This part holds the still half of a camera gimbal's pan motor, which hangs below it.

- Datum: the pan axis.
- Supports: four posts, 6 mm across with M3 threads, at 40 mm radius and 45, 135, 225 and 315 degrees.
- Motor: a 63 mm flange against the underside, with four M3 threads at 17.7 mm radius on the same angles. Its pilot is 23.96 mm across and 2 mm high, and must centre the motor.
- A 22 mm encoder ring turns on the axis above the motor, and must pass through the part at assembly.
- Motor leads: 5 mm across, at 17.7 mm radius and 270 degrees.
- Load: 160 N downward in a hard landing, and 0.6 N m about the axis.
- Dry outdoor use; 50 a year.

Everything that pans hangs from this plate, so it should be stiff, and it must centre the motor. I laser-cut it from 3 mm aluminium and ream only the 24 mm pilot seat; the screw holes have play and can stay as cut.

The plate is thicker than the 2 mm pilot, so the pilot stays below its top face. The same bore lets the 22 mm encoder ring through with 1 mm to spare all round.

In a landing each post takes 40 N, 22 mm outside the nearest motor screw. That is 0.9 N m on a strip about 50 mm wide: 50 x 3² / 6 = 75 mm³, or 12 MPa.

A 70 mm square with 8 mm corners puts the posts in its corners, with at least 4.5 mm of metal outside each hole. The lead hole is 5.5 mm, wider than the motor's own.

The part in build123d (millimetres):

```python
"""Release plate."""

import math
from collections import namedtuple
from build123d import *

CLEAR = {2.5: 2.9, 3: 3.4, 4: 4.5, 5: 5.5}  # clearance holes, ISO 273 medium
Motor = namedtuple("Motor", "d tube stator stack ring ceiling bearing low high bolts wire wire_r pilot tooth yoke back_iron")
B6801 = (12, 21, 5, 14.9)
LARGE = Motor(d=63, tube=25, stator=52, stack=(9, 17), ring=60, ceiling=20.5, bearing=B6801, low=2, high=15, bolts=17.7, wire=5, wire_r=17.7, pilot=2, tooth=4.5, yoke=2.4, back_iron=2.2)
PILOT_D = 24
GIMBAL_T, CAGE_POST_R, RELEASE_W = 3, 40, 70
BELOW = (Align.CENTER, Align.CENTER, Align.MAX)


def polar(r, angle, centre=(0, 0)):
    return centre[0] + r * math.cos(math.radians(angle)), centre[1] + r * math.sin(math.radians(angle))


def holes(places, d, depth=None):
    """Holes that go in against each place's z; through the piece if no depth is given."""
    with Locations(*places):
        Cylinder(d / 2, depth or 200, align=BELOW if depth else Align.CENTER, mode=Mode.SUBTRACT)


def motor_bolts(r, z=0):
    return [(*polar(r, a), z) for a in range(45, 360, 90)]


CAGE_BOLTS = [polar(CAGE_POST_R, a) for a in range(45, 360, 90)]


def stator_seat(m, angle=0):
    """Screw holes, the seat of the motor's pilot and the way for the leads."""
    holes(motor_bolts(m.bolts), CLEAR[3])
    holes([(0, 0)], PILOT_D)
    holes([polar(m.wire_r, angle)], m.wire + 0.5)


with BuildPart() as plate:
    with BuildSketch():
        RectangleRounded(RELEASE_W, RELEASE_W, 8)
    extrude(amount=GIMBAL_T)
    holes(CAGE_BOLTS, CLEAR[3])
    stator_seat(LARGE, -90)

result = plate.part
```
